A safety laser scanner of 0.7 kg hangs upside down through a notch in a vehicle's 2 mm floor pan and must keep its beam level, close above the floor. Its body is 80 × 80 mm and 44 mm high, its mounting face lies 45 mm above the pan's upper side and has two M4 threads 60 mm apart across the vehicle; the pan has four M5 nuts round the scanner's centre, 118 mm apart across and 18 mm along. The scanner's cable socket juts 7 mm out of one side, from 20 to 36 mm behind its centre. Thresholds shake it with about 3 g, and 150 are needed a year.

The scanner has to hang between its fixings, which calls for a bridge over it. One strip of aluminium 5052-H32, 2 mm thick and 36 mm wide, is laser-cut and bent four times into a hat, with an inside radius of 2 mm that this alloy takes without cracking.

The legs stand 88 mm apart inside, so the 80 mm body has 4 mm of air on each side. The socket reaches further out than that, but the 36 mm strip ends 2 mm in front of it. The top's underside lies 45 mm above the pan. The feet end 70 mm from the middle and take two screws each.

At 3 g the scanner pulls with about 21 N. Taken as a simple beam over 90 mm, the top sags 21 × 90³ / (48 × 70,000 × 24) = 0.19 mm at most. Both sides sag alike, so the beam stays level.

The 4.5 and 5.5 mm holes leave some play for setting the scanner square.

The model, in CadQuery:

```python
"""Scanner bracket."""

import cadquery as cq

PAN_T = 2
PAN_Z = 55
SCANNER_PITCH = 60
CHIN_SCANNER_Z = 102
HANGER_T, HANGER_W, HANGER_LEG, HANGER_END, HANGER_SCREW_PITCH = 2, 36, 45, 70, (118, 18)  # its bracket
CLEAR = {3: 3.4, 4: 4.5, 5: 5.5, 6: 6.6, 8: 9}

HANGER_TOP = CHIN_SCANNER_Z - PAN_Z
LEG_IN, LEG_OUT = HANGER_LEG - HANGER_T / 2, HANGER_LEG + HANGER_T / 2

# half of the section, from the flange's underside round to its top
HANGER_UNDER = [(HANGER_END, 0), (LEG_IN, 0), (LEG_IN, HANGER_TOP - HANGER_T)]
HANGER_OVER = [(LEG_OUT, HANGER_TOP), (LEG_OUT, HANGER_T), (HANGER_END, HANGER_T)]


def at_bend(edge):
    return abs(edge.Center().x) < (LEG_OUT + HANGER_END) / 2


hanger = (
    cq.Workplane("XZ")
    .polyline(
        HANGER_UNDER
        + [(-x, z) for x, z in HANGER_UNDER[::-1]]
        + [(-x, z) for x, z in HANGER_OVER[::-1]]
        + HANGER_OVER
    )
    .close()
    .extrude(HANGER_W / 2, both=True)
)

# bent at an inside radius of one thickness
hanger = hanger.edges("|Y exc (>Z or <Z)").filter(at_bend).fillet(HANGER_T)
hanger = hanger.edges("|Y and (>Z or <Z)").filter(at_bend).fillet(2 * HANGER_T)

hanger = (
    hanger.copyWorkplane(cq.Workplane("XY", origin=(0, 0, HANGER_TOP)))
    .rarray(*HANGER_SCREW_PITCH, 2, 2)
    .hole(CLEAR[5])
    .copyWorkplane(cq.Workplane("XY", origin=(0, 0, HANGER_TOP)))
    .pushPoints([(-SCANNER_PITCH / 2, 0), (SCANNER_PITCH / 2, 0)])
    .hole(CLEAR[4])
)

result = hanger
```
